On a companion robot's right shoulder, an opening in the 2.4 mm torso shell gives access to the arm's servo; this part closes it flush with the curved shell, lets the arm turn through it and, once the arm is off, comes out with only a blade. Distances run from the shoulder axis, and outward from the robot's centre plane: at 70 mm out the opening reaches 34 mm forward, 42.5 back, 27.5 down and 37.5 up, with corners of 31 mm radius, and at 36 mm out 31, 39.5, 24.5 and 21.5, with corners of 22 mm, plus a 0.3 mm seam. Inside, a fixed carrier has a flat face 48 mm out, a round boss 29 mm in diameter, and ribs whose outer faces lie 12 mm above and below the axis, from 20 mm forward to 31 mm back, with rear edges 41 mm out; the arm's 28.6 mm sleeve turns in the middle. It sees only hand pressure, indoors, and 2,000 are needed a year.

I locate the cover on the carrier, because the arm turns about that and the gap round its sleeve must stay even. A ring of 33 mm outside diameter stands on the carrier's flat face and stops the cover flush with the torso. Its bore is 29.2 mm at that face, 0.1 mm clear of the boss all round, and widens outward by its 0.6° draft to about 29.4 mm at the torso's face. So the ring centres the cover: the sleeve's gap stays between 0.3 and 0.5 mm where it shows, and is at least 0.2 mm deeper in. A bore 0.4 mm clear of the boss would not do that: the hooks hold the cover up and down, but fore and aft only the 0.3 mm seam would stop it, and a gap of 0.5 mm could vary from 0.2 to 0.8 mm.

The part is moulded in ABS with a 2.4 mm wall that continues the torso's curve. Its edges taper with the opening, so it goes in from outside without scraping.

Four hooks, 6 mm wide, reach in 17 mm ahead of the axis and 22 mm behind it, and catch behind the carrier's ribs. Their free ends are 1.2 mm thick and about 7.8 mm long; a 0.6 mm barb strains them by at most 1.8%, acceptable for a cover that is seldom removed. The barbs' 55° ramps let go when a blade lifts the cover at a notch 8 mm wide in its lower edge.

The part in CadQuery (millimetres):

```python
"""Right shoulder cover, drawn in its place on the robot.

x points to the robot's left from its centre plane, y to its rear and z up from the floor.
The shoulder axis lies at y = 0, z = 147, and the right cover at negative x.
"""

import math
import cadquery as cq

SIDES = (1, -1)
WALL = 2.4  # shells
TIE = 1.6  # bosses and ribs end this far under a shell's face
DRAFT = 0.6
WALL_DRAFT = 1
HOOK_T = 1.2
HOOK_W = 6
HOOK_PLAY = 0.15
HOOK_BARB = 0.6
HOOK_NOSE = 2.4
HOOK_RAMP = 55
PRY_W, PRY_DEPTH = 8, 2  # notch for a blade in each snapped cover
TORSO = [(60, 65, -93, 67, -5, 3.5, 4.5), (88, 64.5, -88, 66.5, -4, 3.5, 4.5), (115, 64, -77, 65, -2, 3.5, 4.5), (145, 60, -68, 61, 1, 3.3, 4),
         (168, 55, -53, 54, 3, 2.9, 3.5), (178, 44, -30, 44, 6, 2.5, 3), (179, 18, -6, 22, 8, 2, 2)]
SHOULDER_MOUTH = [(36, -31, 39.5, 122.5, 168.5, 22), (70, -34, 42.5, 119.5, 184.5, 31)]  # x, front, back, bottom, top and corner of the funnel that holds a shoulder cover
SHOULDER_Z = 147
CARRIER_X = 45.5
CARRIER_T = 2.5
CARRIER_HALF = 12
CARRIER_D = 29
RING_PLAY = 0.1  # round the carrier's boss, which centres the cover
CARRIER_SEAT_X = 41
COVER_HOOKS, COVER_HOOK_STEP = (-17, 22), 49.2


def sin(degrees):
    return math.sin(math.radians(degrees))


def cos(degrees):
    return math.cos(math.radians(degrees))


def tan(degrees):
    return math.tan(math.radians(degrees))


def hook_section(root, catch, edge, way, step):
    """A snap hook in (x, z) that reaches in from root. Its barb points to way and lies with a ramp behind an edge at (catch, edge), so that it holds and can be prised off.
    From root to step it stands out as far as the barb."""
    face, back, crest, tip = edge - way * HOOK_PLAY, edge - way * (HOOK_PLAY + HOOK_T), edge + way * HOOK_BARB, catch - HOOK_NOSE

    def ramp(rise):
        return catch - HOOK_PLAY - rise / tan(HOOK_RAMP)

    return [
        (root, crest + way * (root - step) * tan(DRAFT)),
        (step, crest),
        (step - 1, face),
        (ramp(-HOOK_PLAY), face),
        (ramp(HOOK_BARB), crest),
        (ramp(HOOK_BARB) - 0.3, crest),
        (tip, face - way * 0.3),
        (tip, back),
        (root, back - way * (root - tip) * tan(DRAFT)),
    ]


def evenly(items, count, step, mix):
    """Items at even steps along a run of items, and the length of the run."""
    run = [0]
    for a, b in zip(items, items[1:]):
        run.append(run[-1] + step(a, b))
    spots = [items[0]]
    for k in range(1, count - 1):
        s = run[-1] * k / (count - 1)
        i = max(j for j, r in enumerate(run) if r <= s)
        spots.append(mix(items[i], items[i + 1], (s - run[i]) / (run[i + 1] - run[i])))
    return [*spots, items[-1]], run[-1]


def section(z, half, front, back, widest, full_front, full_back):
    """A level outline. Fullness 2 is an ellipse, 5 nearly square."""
    fine = []
    for angle in range(181):
        across, along = abs(sin(angle)), -cos(angle)
        depth, full = (widest - front, full_front) if along < 0 else (back - widest, full_back)
        reach = (across ** full + abs(along) ** full) ** (-1 / full)
        fine.append(cq.Vector(half * reach * across, widest + depth * reach * along, z))
    points, run = evenly(fine, 13, lambda a, b: (b - a).Length, lambda a, b, t: a + (b - a) * t)
    tangents = [cq.Vector(run / 12, 0, 0), cq.Vector(-run / 12, 0, 0)]
    side = cq.Edge.makeSpline(points, tangents, parameters=list(range(13)), scale=False)
    return cq.Wire.assembleEdges([side, side.mirror("YZ")])


def torso(depth=0):
    """The body that the control rows span, or the one that lies depth under its face."""
    def mix(a, b, t):
        return tuple(u + (v - u) * t for u, v in zip(a, b))

    rows = TORSO
    for _ in range(4):
        rows = [rows[0], *(mix(a, b, t) for a, b in zip(rows, rows[1:]) for t in (0.25, 0.75)), rows[-1]]
    rows, _ = evenly(rows, 13, lambda a, b: math.dist(a[:4], b[:4]), mix)
    wide, front, back = max(r[1] for r in rows), min(r[2] for r in rows), max(r[3] for r in rows)

    def inward(v, a, b):
        return v + depth - 2 * depth * (v - a) / (b - a)

    return cq.Solid.makeLoft([
        section(r[0] - depth, inward(r[1], -wide, wide), *(inward(y, front, back) for y in r[2:5]), *r[5:])
        for r in rows
    ])


def shoulder_mouth():
    outlines = [
        cq.Sketch()
        .push([((front + back) / 2, (low + high) / 2)])
        .rect(back - front, high - low)
        .reset()
        .vertices()
        .fillet(corner)
        .reset()
        .moved(cq.Location(cq.Vector(0, 0, x)))
        for x, front, back, low, high, corner in SHOULDER_MOUTH
    ]
    return cq.Workplane("YZ").placeSketch(*outlines).loft(ruled=True)


def shoulder_cone(start, end, d, angle):
    """A cone on the shoulder axis that has diameter d at start and widens to end."""
    length = end - start
    return cq.Workplane(obj=cq.Solid.makeCone(
        d / 2, d / 2 + length * tan(angle), length, cq.Vector(start, 0, SHOULDER_Z), cq.Vector(1, 0, 0)
    ))


def make_left_shoulder_cover():
    seat_x = CARRIER_X + CARRIER_T
    _, front, back, low, _, _ = SHOULDER_MOUTH[-1]
    cover = shoulder_mouth().intersect(torso()).cut(torso(WALL))

    # A ring that sits on the bush carrier, and hooks that catch behind it
    fittings = shoulder_cone(seat_x, 80, CARRIER_D + 4, WALL_DRAFT)
    root_w, tip_w = (HOOK_W / 2 + (x - COVER_HOOK_STEP - 5) * tan(DRAFT) for x in (71, 30))
    for t in SIDES:
        profile = hook_section(70, CARRIER_SEAT_X, SHOULDER_Z + t * CARRIER_HALF, -t, COVER_HOOK_STEP)
        bar = cq.Workplane("XZ", origin=(0, front, 0)).polyline(profile).close().extrude(front - back)
        for y in COVER_HOOKS:
            width = (
                cq.Workplane("XY", origin=(0, y, SHOULDER_Z))
                .polyline([(30, -tip_w), (71, -root_w), (71, root_w), (30, tip_w)])
                .close()
                .extrude(20, both=True)
            )
            fittings = fittings.union(bar.intersect(width))
    cover = cover.union(fittings.intersect(torso(TIE)))

    # The bore fits the carrier's boss, and widens outward round the arm's sleeve
    cover = cover.cut(shoulder_cone(seat_x, 80, CARRIER_D + 2 * RING_PLAY, DRAFT))
    notch = (
        cq.Workplane("XY")
        .box(80 - 55, PRY_W, 2 * PRY_DEPTH + 1)
        .edges("|X")
        .fillet(1)
        .translate(((55 + 80) / 2, (front + back) / 2, low))
    )
    return cover.cut(notch)


result = make_left_shoulder_cover().mirror("YZ")
```
